A battery holder for a toy needs a small terminal, 60,000 a year, that connects a thin stranded lead (1.3 mm over its PVC) to a cell contact. The terminal is clamped on the inside of an end wall by a brass eyelet with a 2.5 mm tube and a 4.6 mm head, where 0.3 mm of thickness is left for it, and the holder's floor lies 7.2 mm below the eyelet's axis. Each holder has two of these terminals, and on one of them a conical cell spring is clamped between head and terminal; it is of 0.5 mm wire and 7.9 mm across its widest coil. The lead is soldered on before the eyelet is set, so the joint must lie clear of the head and of the spring; up to 2.2 A flows if the motor stalls, and the toy shakes while it runs.

Brass C260 solders easily and matches the eyelet, so those two make no odd pair of metals. At this thickness the piece is simply pierced and blanked from 0.3 mm strip, then tumbled to take off the burrs.

The eye is 5 mm across with a 2.6 mm hole, slightly wider than the eyelet's head, which clamps it directly in one place and through the cell spring's wire in the other.

A tail 2.2 mm wide runs out to a 1 mm hole for the bare strands, 5.6 mm from the axis. The hole's near edge is then 2.8 mm clear of the head, but under the spring, whose widest coil reaches 3.95 mm from the axis, only 5.1 - 3.95 = 1.15 mm is left. That is still room for the solder, as long as it stays round the hole and does not run up the tail. The tail ends at 6.7 mm, short of the floor even if it points straight down.

Beside the wire hole 1.2 x 0.3 = 0.36 mm² is left. At 2.2 A that is 6 A/mm², over a length of a millimetre. Fillets of 0.5 mm where the tail meets the eye keep the shaking from starting a crack.

The model, in CadQuery:

```python
"""Lead tag."""

import cadquery as cq

EYELET_HOLE = 2.6
STRIP_T = 0.3
TAG_D = 5
TAG_L = 5.6
TAG_W = 2.2
TAG_HOLE = 1

strip = (
    cq.Workplane("XY")
    .center(TAG_L / 2, 0)
    .slot2D(TAG_L + TAG_W, TAG_W)
    .extrude(STRIP_T)
)

tag = (
    cq.Workplane("XY")
    .circle(TAG_D / 2)
    .extrude(STRIP_T)
    .union(strip)
    .edges("|Z")
    .edges(cq.selectors.BoxSelector((0, -TAG_W, -STRIP_T), (TAG_D / 2, TAG_W, 2 * STRIP_T)))
    .fillet(0.5)
    .faces(">Z")
    .workplane(origin=(0, 0, 0))
    .hole(EYELET_HOLE)
    .faces(">Z")
    .workplane(origin=(TAG_L, 0, 0))
    .hole(TAG_HOLE)
)

result = tag
```
